At the left end of a machine's beam a stepper motor sticks out and needs a cover. Distances are outward from the beam's end face; heights and depths are from the motor's axis.

- The beam's machined top and underside lie 95 mm above and below the axis. Its back is 100 mm behind.
- The motor ends at 71 mm, and its turning rear shaft at 83 mm.
- The motor mount reaches 30 mm in front of the axis.
- The beam's other covers end 21 mm inboard of the end face. Their outsides lie 96.5 mm above and below, 35 mm in front and 102.5 mm behind; the new cover should run on flush.
- M4 threads are ready in the beam's top and underside, 10 mm inboard, 24 and 80 mm behind the axis.
- It is handled at every motor change, so no sharp edges.
- 100 a year.

A five-sided box open toward the beam closes the motor in with one piece. I fold it from 1.5 mm DC01: laser cut, four walls turned up, then tumbled to take the edges off before coating. No tooling is needed for 100 a year.

The outside is 193 mm high and 137.5 mm deep, to run on from the neighbouring covers. Inside it is 190 mm high, so the top and bottom walls lie on the beam's machined faces. At the back 1 mm stays free.

The walls are 107.7 mm long. They lap about 21 mm over the beam and leave a 0.3 mm joint to the next cover. The end wall stands 2.5 mm beyond the turning shaft, and the front wall clears the motor mount by 3.5 mm.

Four 4.5 mm holes, two above and two below, meet the beam's threads. The cover draws off sideways once those screws are out.

The part in CadQuery (millimetres):

```python
"""Left beam cover. x is measured from the beam's middle, so its left end face is at x = -375; y runs back and z up from the motor's axis."""

import cadquery as cq

CLEAR = {4: 4.5}
SHEET = 1.5
BEAM_L = 750
BEAM_H = 190
BEAM_BACK = 100
COVER_FRONT = -35
COVER_LEFT = -462
COVER_BACK = BEAM_BACK + 1 + SHEET
COVER_TOP = BEAM_H / 2 + SHEET
OPENING, STRIP_W = 346, 8  # together, the distance from the beam's middle to the end of its other covers


def pair(span, middle=0):
    return (middle - span / 2, middle + span / 2)


def folded(span, width, depth, t=SHEET):
    """A channel folded from a strip, width wide along y, its underside on z = 0."""
    inside = (
        cq.Workplane("XY", origin=(0, 0, t))
        .box(span - 2 * t, width + 2, depth, centered=(True, True, False))
        .edges("|Y and <Z")
        .fillet(t)
    )
    return (
        cq.Workplane("XY")
        .box(span, width, depth, centered=(True, True, False))
        .edges("|Y and <Z")
        .fillet(2 * t)
        .cut(inside)
    )


def tray(width, length, depth, t=SHEET):
    """An open box folded from one sheet, its underside on z = 0, with relieved corners."""
    channels = []
    for span, other, turn in ((width, length, 0), (length, width, 90)):
        walls = (
            cq.Workplane("XY", origin=(0, 0, 2 * t))
            .pushPoints([(x, 0) for x in pair(span - t)])
            .box(t, other - 2 * t - 0.4, depth - 2 * t, centered=(True, True, False))
        )
        channel = folded(span, other - 4 * t, depth, t).union(walls)
        channels.append(channel.rotate((0, 0, 0), (0, 0, 1), turn))
    return channels[0].union(channels[1])


side = -1
end = COVER_LEFT

place = cq.Plane(origin=(end, (COVER_FRONT + COVER_BACK) / 2, 0), xDir=(0, 1, 0), normal=(-side, 0, 0))
box = tray(COVER_BACK - COVER_FRONT, 2 * COVER_TOP, abs(end) - OPENING - STRIP_W - 0.3)

cover = (
    cq.Workplane(obj=box.val().moved(place.location))
    .copyWorkplane(cq.Workplane("XY", origin=(0, 0, COVER_TOP)))
    .pushPoints([(side * (BEAM_L / 2 - 10), y) for y in (24, 80)])
    .hole(CLEAR[4])
)

result = cover
```
